Two of these pins, opposite each other on a 33 mm circle, centre and clock the halves of a robot tool changer to within 0.02 mm. From the gripper half's face, each stands in a 4 mm hole 7.5 mm deep in aluminium with a 0.15 mm chamfer, and enters a ground 5 H5 hole in the steel robot half, 5 mm deep, whose 90 degree mouth is 6.4 mm wide. The holes' pitches can differ by 0.010 mm as made and by up to 0.013 mm more at 0 to 50 °C; twist loads each pin with 1,000 N at right angles to the radius, and tools come off up to 1.5 degrees askew. That makes 600 a year.

A round pin with 0.012 mm of play would leave only 0.012 mm for pitch errors over the pair, less than the heat alone takes. So four flats leave two lands, each 80 degrees wide, that face across the radius. Along the radius the pair then gives 0.019 mm. That covers the heat, though not every error at once, when the pins must yield elastically.

The pin is stainless 420, turned, milled, hardened, and ground on lands, taper and shank in one holding, so that head and shank share an axis.

The lands are straight for only 1.5 mm. Above that the head tapers, first slightly and then to a 3.4 mm tip at 4 mm, so it finds the hole and doesn't wedge on leaving. The 4.02 mm shank is pressed in 6 mm deep. With the load at the top of the land, 1.65 mm above its grip, it bends at about 260 MPa, which hardened steel stands easily.

CAD program (OpenSCAD, mm):

```openscad
// Locating pin. Diamond pin; the two of them centre and clock the halves and carry their twist.

$fn = 96;

EDGE = 0.3;  // edge break and lead-in
PRESS = 0.02;  // pins pressed into reamed holes
PIN_D = 5;
PIN_H = 4;
PIN_TIP_D = 3.4;
PIN_TAPER = 1.3;
PIN_PLAY = 0.012;  // ground pin in a ground hole
PIN_ACROSS = 4.7;  // diamond section: the two pins hold the tool within 0.006 across their line and 0.01 along it
PIN_LAND_ANGLE = 40;
PIN_LAND_H = 1.5;  // above its short land the pin tapers, so that it doesn't wedge
PIN_RELIEF = 0.1;
PIN_SHANK_D = 4;
PIN_SHANK_L = 6;
eps = 0.01;

function polar(radius, angle) = [radius * cos(angle), radius * sin(angle)];

// Locating pin's section; x lies along the plate's radius.
module pin_diamond() {
    land = polar(PIN_D / 2, 90 - PIN_LAND_ANGLE);
    tip = PIN_ACROSS / 2;
    far = tip * land[1] / (tip - land[0]);
    polygon([[tip, 0], [0, far], [-tip, 0], [0, -far]]);
}

// Half section through the axis, from [radius, height] points.
module half_section() {
    head = (PIN_D - PIN_PLAY) / 2;
    shank = (PIN_SHANK_D + PRESS) / 2;
    polygon([
        [0, PIN_H], [PIN_TIP_D / 2, PIN_H], [head - PIN_RELIEF, PIN_H - PIN_TAPER], [head, PIN_LAND_H], [head, 0],
        [shank, 0], [shank, 2 * EDGE - PIN_SHANK_L], [shank - EDGE, -PIN_SHANK_L], [0, -PIN_SHANK_L]
    ]);
}

module pin() {
    difference() {
        rotate_extrude() half_section();
        translate([0, 0, -eps])
            linear_extrude(PIN_H + 2 * eps)
                difference() {
                    circle(PIN_D);
                    pin_diamond();
                }
    }
}

pin();
```
